A gear shaping machine carries a hose drum for washing down, and its spray gun needs a place to hang. Design the holder for the drum's front.

- The gun hangs nozzle down and comes out toward the operator with one hand, without a catch.
- Its neck is 20 mm in diameter and 6 mm long. The collar above measures 30 mm; the body below widens to 40 mm.
- A second, identical holder guides the last turn of the hose, 20 mm outside.
- Both sit on the drum's cheek, an upright flat disc of 2.5 mm steel. The axes of gun and hose run 25 mm in front of it.
- The gun weighs 0.4 kg.
- Cutting oil drips on it all day, and it never has to come off.
- Two per machine, 60 a year.

The gun must hang by its collar and leave forward, so the holder is a shelf with an open slot. It is laser cut from 2.5 mm DC01, bent once, welded to the cheek and powder coated. The sheet matches the cheek's thickness, which suits the weld, and takes up only 2.5 of the neck's 6 mm.

The slot is 21 mm wide. Neck and hose both pass with 0.5 mm on each side, while the 30 mm collar still rests on 4.5 mm of metal left and right. The arms reach 20 mm in front of the gun's axis, so a knock has to move the gun well forward before it drops out. The arms stand bare at knee height when the gun is out, and square corners of 2.5 mm sheet could cut a hand or leg. So both front corners of each arm are rounded to 3 mm, and all cut edges are deburred before coating.

The shelf is 36 mm wide, and a 24 mm lip lies flat on the cheek. Strength decides nothing here: 4 N x 25 mm = 100 N mm on 36 x 2.5² / 6 = 37.5 mm³ gives about 3 MPa.

The model, in CadQuery:

```python
"""Gun fork, drawn upside down: Z points down along the hanging gun's axis.

The collar rests on the face at Z = 20, and the cheek's face is at Y = 25.
"""

import cadquery as cq

SHEET = 2.5  # thickness of fork and cheek
GUN_OFF = 25
GUN_NECK = (20, 20)

neck_d, neck_z = GUN_NECK

# Sheet bent to an inside radius of one thickness.
fork = (
    cq.Workplane("YZ")
    .moveTo(-20, neck_z)
    .lineTo(GUN_OFF - 2 * SHEET, neck_z)
    .tangentArcPoint((GUN_OFF, neck_z + 2 * SHEET), relative=False)
    .lineTo(GUN_OFF, neck_z + 24)
    .lineTo(GUN_OFF - SHEET, neck_z + 24)
    .lineTo(GUN_OFF - SHEET, neck_z + 2 * SHEET)
    .tangentArcPoint((GUN_OFF - 2 * SHEET, neck_z + SHEET), relative=False)
    .lineTo(-20, neck_z + SHEET)
    .close()
    .extrude(36 / 2, both=True)
)

neck_slot = (
    cq.Workplane("XY")
    .box(neck_d + 1, 40 + neck_d / 2 + 0.5, SHEET, centered=(True, False, False))
    .edges("|Z and >Y")
    .fillet(neck_d / 2)
    .translate((0, -40, neck_z))
)

# The arms' front corners are rounded, so that they can't cut a hand or leg.
result = fork.cut(neck_slot).edges("|Z and <Y").fillet(3)
```
